The engine of a mower stands on a 3 mm sheet tray and runs at 3,000 rpm, so it shakes the tray at 50 Hz. The bare deck would resonate below that. Stiffeners across the tray must help to bring its lowest mode above 50 Hz.

- Tray: flat floor, 362 mm between upright side walls 46 mm high. The folds between floor and walls have a 4 mm inside radius. At their top the walls bend outward, with a 7 mm outside radius.
- Three places, clear of engine and generator: 100 mm ahead of the crankshaft, and 99 and 318 mm behind it. At the middle one the engine's starter comes to within 8 mm of the stiffener's mid-plane.
- With the deck fully raised, a frame tube passes 52 mm above the floor at the rear place.
- Rain collects in the tray. It drains through a pair of 10 mm holes in the floor of each of the four bays that the stiffeners make.

One design for all three places, 1,200 a year.

Stiffness comes from height, so I stand a plate on edge across the tray. At 3 mm thick and 46 mm high its own second moment is 3 × 46³ / 12 = 24,300 mm⁴; a 100 mm wide strip of the floor has 225 mm⁴.

The height equals the side walls', so the rib ties both walls over all of their flat height but the cut corners, 46 − 6 − 7 = 33 mm, and it passes 6 mm under the frame tube. The length is 361 mm, 1 mm less than the space between the walls. At the full 362 mm there would be no play, and a tray folded a few tenths narrow wouldn't take the rib; the welds bridge the 0.5 mm at each end. Being only 3 mm thick, it fits the narrow space beside the engine.

The two lower corners are cut off at 6 mm to clear the 4 mm folds, so the rib sits flat on the floor.

It is a plain laser-cut blank in S235, welded in and coated with the deck. Whether the whole deck clears 50 Hz has to be measured with the engine running.

The part in CadQuery (millimetres):

```python
"""Tray rib."""

import cadquery as cq

DECK_T = 3
TRAY_HALF = 181
TRAY_Z = 150
WING_Z = 196
DECK_R = 4
RIB_PLAY = 1  # between the tray's folded walls; the welds bridge it
RIB_H = WING_Z - TRAY_Z
length = 2 * TRAY_HALF - RIB_PLAY
height = RIB_H
clip = DECK_R + 2

result = (
    cq.Workplane("XY")
    .box(length, DECK_T, height, centered=(True, True, False))
    .faces("<Z")
    .edges("|Y")
    .chamfer(clip)
)
```
